A shuttle's travel motor hangs on an upright plate, 84 mm wide and 10 thick. This part is the horizontal half of that bracket: it holds the upright to a flat bed and lets the drive chain be tensioned.

- Datum: the upright's outer face and the motor's axis seen from above.
- The bed has M10 threads at 17 and 65 mm from the face, 29 mm either side of the axis. Washers are 21 mm across.
- The chain runs over it, from 28 to 46 mm out. Its lowest point is 13 mm above the bed.
- Tensioning takes 5 mm of travel, square to the axis.
- A wall stands 105 mm from the face. The frame's end plate is 46 mm from the axis, at mid-travel.
- Chain pull up to 2 kN, 54 mm above the bed, reversing.
- Build rate: 150 a year.

The chain leaves 13 mm over the bed, so the foot can't be thicker than about 12. Plate of 10 mm S235 keeps 3 mm clear and is as thick as the upright that it is welded to.

It is laser-cut, 78 × 84 mm. The straight edge meets the upright across its full width, and the two outer corners are rounded to 4 mm. Half the width is 42, and with 2.5 of travel it still clears the end plate by about 2.

Four slots, 11 wide and 16 long, run square to the motor's axis and give the 5 mm of take-up. The threads lie in two rows on either side of the chain, so the screws can be tightened with the chain on. The slots end 5 mm from the plate's edges.

Clamping by the four M10 screws holds the foot against 2 kN either way, so the slots' ends carry nothing.

The part in build123d (millimetres):

```python
"""Motor foot. The upright's outer face is at x = 195, the motor's axis at y = 0 and the bed's top at z = 0."""

from build123d import *

WALL_T = 10
MOTOR_X = 185
FOOT_W = 84
FOOT_END = 273
FOOT_SCREWS, TAKE_UP = [(x, y) for x in (212, 260) for y in (-29, 29)], 5
CLEAR = {3: 3.4, 4: 4.5, 5: 5.5, 6: 6.6, 8: 9, 10: 11, 12: 13.5, 14: 15.5}


def outline(corners):
    """A face through corners (x, y) or (x, y, radius)."""
    if sum(a[0] * b[1] - a[1] * b[0] for a, b in zip(corners, [*corners[1:], corners[0]])) < 0:
        corners = corners[::-1]
    with BuildSketch(mode=Mode.PRIVATE) as face:
        Polygon(*[c[:2] for c in corners], align=None)
        for x, y, *radius in corners:
            if radius and radius[0]:
                fillet(face.vertices().sort_by_distance((x, y, 0))[0], radius[0])
    return face.sketch


start = MOTOR_X + WALL_T
with BuildPart() as foot:
    with BuildSketch():
        add(outline([(start, -FOOT_W / 2), (FOOT_END, -FOOT_W / 2, 4), (FOOT_END, FOOT_W / 2, 4), (start, FOOT_W / 2)]))
        with Locations(FOOT_SCREWS):
            SlotCenterToCenter(TAKE_UP, CLEAR[10], rotation=90, mode=Mode.SUBTRACT)  # the chain is tensioned here
    extrude(amount=WALL_T)

result = foot.part
```
